The upright frame at the back of a waste robot needs a level member between its two posts. The posts are 25 mm square steel tubes, and their inner faces are 215 mm apart. A 5 mm steel plate, 96 mm wide, stands centrally against the member's rear face, with its lower edge 6 mm below the member's centreline. This plate carries a lid drive, which loads the member's middle downward with up to 470 N. A plastic panel in front leaves 26 mm of depth ahead of the plate. The frame stands indoors in a closed housing, and 200 are built a year.

I use the posts' own section, 25 x 25 x 2 mm S235 tube, sawn square to 215 mm. Its faces then lie flush with the posts', so the plate lies flat against it, and 1 mm stays free to the panel in front.

Taken as simply supported, the worst load gives 470 × 215 / 4 = 25 N m. With its rounded corners the tube's section modulus is 1,228 mm³, so the stress is 21 MPa. The section is set by the flush joint, not by strength.

The member is welded to both posts, which closes its ends. A 4 mm hole in one wall at mid-length lets the hot air out. It goes in the front face, since the plate covers the rear one there, and at mid-height, where the downward load hardly stresses the tube. The piece is coated together with the finished frame.

The part in FreeCAD (millimetres):

```python
"""Cross rail, drawn on end: its length runs up along z from one post's face, and its front face looks to -y."""

import FreeCAD as App
import Part
from FreeCAD import Vector

TUBE = 25
TUBE_WALL = 2
UPRIGHT_X = 120
VENT_D = 4
CROSS_RAIL_L = 2 * UPRIGHT_X - TUBE
TUBE_R = 3


def rounded_bar(size, radius, length):
    bar = Part.makeBox(size, size, length, Vector(-size / 2, -size / 2, 0))
    corners = [e for e in bar.Edges if abs(e.CenterOfMass.z - length / 2) < 1e-6]
    return bar.makeFillet(radius, corners)


def square_tube(length):
    outer = rounded_bar(TUBE, TUBE_R, length)
    inner = rounded_bar(TUBE - 2 * TUBE_WALL, TUBE_R - TUBE_WALL, length)
    return outer.cut(inner)


rail = square_tube(CROSS_RAIL_L)
vent = Part.makeCylinder(
    VENT_D / 2,
    4 * TUBE_WALL,
    Vector(0, -TUBE / 2 - 2 * TUBE_WALL, CROSS_RAIL_L / 2),
    Vector(0, 1, 0),
)
rail = rail.cut(vent)  # vent for welding

result = rail
Part.show(result)
```
